We need a panel that holds the power switch, the charging socket and a fan at the back of a desk robot. The switch doubles as the emergency stop, so it gets jabbed with 30 N.

Heights are from the desk, y runs to the rear. The robot's shell is 2.4 thick there, leans forward 17.9°, and its outside passes y = 70 at z = 38. It has an opening 58 wide and 47 high along the slope, centred at x = 17, z = 36. The panel sits behind that. Behind the opening's top edge, which is at z = 58, the shell has a groove, open downward at z = 55 and closed at 61.5, whose inner lip is 56 wide, centred on the opening, and stands at y = 56.3. The floor's top is at z = 7, with M3 screws coming up at (14, 66) and (40, 66); floor and panel go in together from below.

The switch snaps into a 20 hole in at most 2.5 of panel. The socket has an M12 neck with flats 11 apart. The fan is 30 square, 27.6 duct, screws 24 apart. Fingers must stay out of its blades. 100 a year.

The switch clips into a thin panel, but a 30 N jab wants a stiff one. So the plate is 2 mm thick where the parts mount, and a rib down each side makes it 8 mm deep.

Two feet stand on the floor and take threaded inserts for the screws from below. Screws at the bottom alone would let the top swing inward, so the top edge is thickened into a tongue with an upright back at y = 56.5. It slides up into the groove and bears on the lip after 0.2 mm. A chamfer leads it in.

The socket's hole has flats 11.4 mm apart, so the socket can't turn when its nut is tightened. Four bars cross the fan's outlet and leave gaps of about 4 mm, too narrow for a finger.

It is printed in PETG on its outer face, feet up: the plate lies flat on the bed and nothing needs support.

The model, in CadQuery:

```python
"""Rear panel. A ribbed tray behind the shell's opening, with the switch, the socket and the fan. It is screwed to the floor, and its top sits in the shell's groove.
The origin lies on the panel's outer face, at the robot's x = 17, y = 67.4, z = 37.2; here x points right as seen from behind (the robot's -x), y up the slope and z out."""

import math
import cadquery as cq

WALL = 2.4
SLIP = 0.2  # a side, where a part is pushed into a print
M3_CLEAR = 3.4
INSERT_D = 4
INSERT_HOLE = 7.5
INSERT_LEAD = 0.3
BOSS_D = 9
FLOOR_Z = 3
FLOOR_T = 4
DECK_Z = FLOOR_Z + FLOOR_T
BASE_FOOT = (110, 80, 22, DECK_Z)  # half width, half depth, half length of the flat at each end, height
BASE_SHOULDER = (99, 58, 3, 75)
BASE_LEAN = math.degrees(math.atan((BASE_FOOT[1] - BASE_SHOULDER[1]) / (BASE_SHOULDER[3] - DECK_Z)))
LIP_T = 1.8
PANEL_Z = 38
PANEL_X = 17
OPENING_W = 58
OPENING_H = 47
REAR_T, REAR_GAP, REAR_LAP, REAR_SCREWS = 2, 0.3, 2, [(14, 66), (40, 66)]
REAR_TOP, REAR_RIB, TONGUE_L, TONGUE_Y = 25, 6, 5.5, 56.5  # the panel's top edge, its side ribs, and the tongue whose upright back goes into the shell's groove
KEEPER_LEAD = 1
SWITCH_AT, SOCKET_AT, FAN_AT = (16, 7.5), (16, -13), (-12, 4)  # on the rear panel, seen from behind
VENT_PITCH = 6
SWITCH_HOLE = 20  # hole in the panel
FAN_S = 30  # side of the square frame
FAN_P = 24  # pitch of the four screw holes
FAN_BORE = 27.6  # air duct's inner diameter
FAN_SCREWS = [(FAN_P / 2, FAN_P / 2), (-FAN_P / 2, -FAN_P / 2)]
SOCKET_NECK = 12  # major diameter of the neck's thread
SOCKET_FLATS = 11  # across the neck's two flats


def sin(degrees):
    return math.sin(math.radians(degrees))


def cos(degrees):
    return math.cos(math.radians(degrees))


def rear_wall(x):
    """On the outside of the base's leaning back, z pointing out."""
    return cq.Plane(
        origin=(x, BASE_FOOT[1] - (PANEL_Z - DECK_Z) * sin(BASE_LEAN) / cos(BASE_LEAN), PANEL_Z),
        xDir=(-1, 0, 0),
        normal=(0, cos(BASE_LEAN), sin(BASE_LEAN)),
    )


def tongue_back(y):
    """Height z of the tongue's upright back at y."""
    return (TONGUE_Y - REAR.origin.y + y * sin(BASE_LEAN)) / cos(BASE_LEAN)


REAR = cq.Workplane(rear_wall(PANEL_X)).workplane(offset=-WALL - REAR_GAP).plane
ground = cq.Plane(cq.Location(REAR).inverse)
deck = cq.Workplane(ground).workplane(offset=DECK_Z)

height = REAR_TOP + OPENING_H
middle = (REAR_TOP - OPENING_H) / 2
rib_x = (OPENING_W + REAR_LAP) / 2

# plate, side ribs and tongue
panel = cq.Workplane("XY").center(0, middle).rect(OPENING_W + 2 * REAR_LAP, height).extrude(-REAR_T)
ribs = (
    cq.Workplane("XY")
    .pushPoints([(-rib_x, middle), (rib_x, middle)])
    .rect(REAR_LAP, height)
    .extrude(-REAR_T - REAR_RIB)
)
tongue = (
    cq.Workplane("YZ")
    .polyline([
        (REAR_TOP - TONGUE_L, 0),
        (REAR_TOP, 0),
        (REAR_TOP, tongue_back(REAR_TOP)),
        (REAR_TOP - TONGUE_L, tongue_back(REAR_TOP - TONGUE_L)),
    ])
    .close()
    .extrude(OPENING_W / 2, both=True)
)
panel = panel.union(ribs).union(tongue)
panel = panel.edges("|X").edges(">Y").edges(">Z").chamfer(KEEPER_LEAD)

# screw bosses, cut off level with the floor
bosses = (
    cq.Workplane("XY")
    .pushPoints([(PANEL_X - x, -(OPENING_H + 2 * BOSS_D) / 2) for x, _ in REAR_SCREWS])
    .rect(BOSS_D, OPENING_H - 2 * BOSS_D)
    .extrude(-2 * BOSS_D + 1)
)
panel = panel.union(bosses).cut(deck.rect(300, 300).extrude(-50))

# insert holes, from the floor upwards
panel = (
    panel.copyWorkplane(deck.transformed(rotate=(180, 0, 0)))
    .pushPoints([(x, -y) for x, y in REAR_SCREWS])
    .cskHole(INSERT_D, INSERT_D + 2 * INSERT_LEAD, 90, depth=INSERT_HOLE)
)

socket = (
    cq.Workplane("XY")
    .center(*SOCKET_AT)
    .circle(SOCKET_NECK / 2 + SLIP)
    .extrude(-REAR_T)
    .intersect(
        cq.Workplane("XY")
        .center(*SOCKET_AT)
        .rect(2 * SOCKET_NECK, SOCKET_FLATS + 2 * SLIP)
        .extrude(-REAR_T)
    )
)
switch = cq.Workplane("XY").center(*SWITCH_AT).circle(SWITCH_HOLE / 2 + 0.1).extrude(-REAR_T)

# the outlet, with bars that keep fingers from the blades
bars = cq.Workplane("XY").center(*FAN_AT).rarray(VENT_PITCH, 1, 4, 1).rect(LIP_T, FAN_S).extrude(-REAR_T)
outlet = cq.Workplane("XY").center(*FAN_AT).circle(FAN_BORE / 2).extrude(-REAR_T).cut(bars)
fan_screws = (
    cq.Workplane("XY")
    .center(*FAN_AT)
    .pushPoints([(-x, y) for x, y in FAN_SCREWS])
    .circle(M3_CLEAR / 2)
    .extrude(-REAR_T)
)

result = panel.cut(socket).cut(switch).cut(outlet).cut(fan_screws)
```
